Two fixed inductive sensors must tell a controller when a gripper's jaws are open and when they are closed. They need a metal target that rides on one finger.

Datum: the finger's inner edge and mid-height, seen on its flat rear face; x runs outward, y up.

1. Fixing: M3 threads at (5, 2) and (5, -6). The face is 10 mm wide and 22 mm high.
2. Sensors: 4 mm in diameter, facing the finger, 2.7 mm behind its rear face. Sensing range 1.5 mm.
3. As the jaws move from their open stop to their closed stop, both sensors travel from x = 3 to x = 13. The drive turns back 0.5 mm short of each stop, at x = 3.5 and x = 12.5. One runs at y = -27.5, the other at y = -36.5.
4. The upper sensor is to be covered only beyond x = 12.25.
5. The lower one is to be free only below x = 4.
6. A fixed post reaches x = -0.5 when the jaws are closed.
7. Inward of the sensors, a fixed wall stands 4.5 mm behind the finger's rear face. Screw heads on it, from y = 8.5 up, come within 0.5 mm of that face.

50 a year.

Everything here is a matter of edges in one plane, so a flat laser-cut plate does the job. Hard spring steel strip, 1.9 mm thick, resists being bent by a knock and brings the target to 0.8 mm from the sensors, about half their range.

The plate starts on the finger's rear face, slants outward and runs down past both sensors. Its outer edge at x = 16.5 is still 1.5 mm outside the sensors' rims when the jaws reach their closed stop.

Two steps on the inner edge do the switching. At the upper sensor the edge lies at 12.25, so the plate arrives only when the jaws are closed. At the lower one it lies at 4, so the plate leaves only when they are open.

The inner edge stays at x = 0.5 or more, 1 mm clear of the post. Corners are rounded by 1 mm. The 3.4 mm screw holes leave 0.2 mm of play each way. As the plate can tilt, this grows to 1.3 mm at the upper sensor and 1.7 mm at the lower one. That is enough to trim the switching points, but also to lose a signal, since the drive turns back only 0.25 mm past the upper step and 0.5 mm past the lower. So each plate must be set by both sensors' signals before its screws are tightened.

The screws need button heads. These are 1.65 mm high and pass the fixed wall with 0.95 mm to spare; cap heads, 3 mm high, would strike it.

The model, in CadQuery:

```python
"""Sensor flag. The upper step covers one sensor when the jaws are closed; the lower step frees the other when they are open.

x and y are the brief's. The face z = 0 looks at the sensors, and the face z = FLAG_T lies on the finger.
"""

import cadquery as cq

CLEARANCE = {2.5: 2.9, 3: 3.4, 4: 4.5, 5: 5.5}
FINGER_T = 10
FLAG_T, FLAG_SCREWS = 1.9, (-6, 2)
SHUT_STEP, OPEN_STEP = 12.25, 4  # x of the inner edge at the upper sensor and at the lower one
FLAG_OUTLINE = [(0.5, 6), (9.5, 6), (9.5, -10), (16.5, -17), (16.5, -40), (OPEN_STEP, -40), (OPEN_STEP, -32), (SHUT_STEP, -32),
                (SHUT_STEP, -10 - SHUT_STEP), (0.5, -10.5)]

flag = (
    cq.Workplane("XY")
    .polyline(FLAG_OUTLINE)
    .close()
    .extrude(FLAG_T)
    .edges("|Z")
    .fillet(1)
    .faces(">Z")
    .workplane(origin=(0, 0, FLAG_T))
    .pushPoints([(FINGER_T / 2, y) for y in FLAG_SCREWS])
    .hole(CLEARANCE[3])
)

result = flag
```
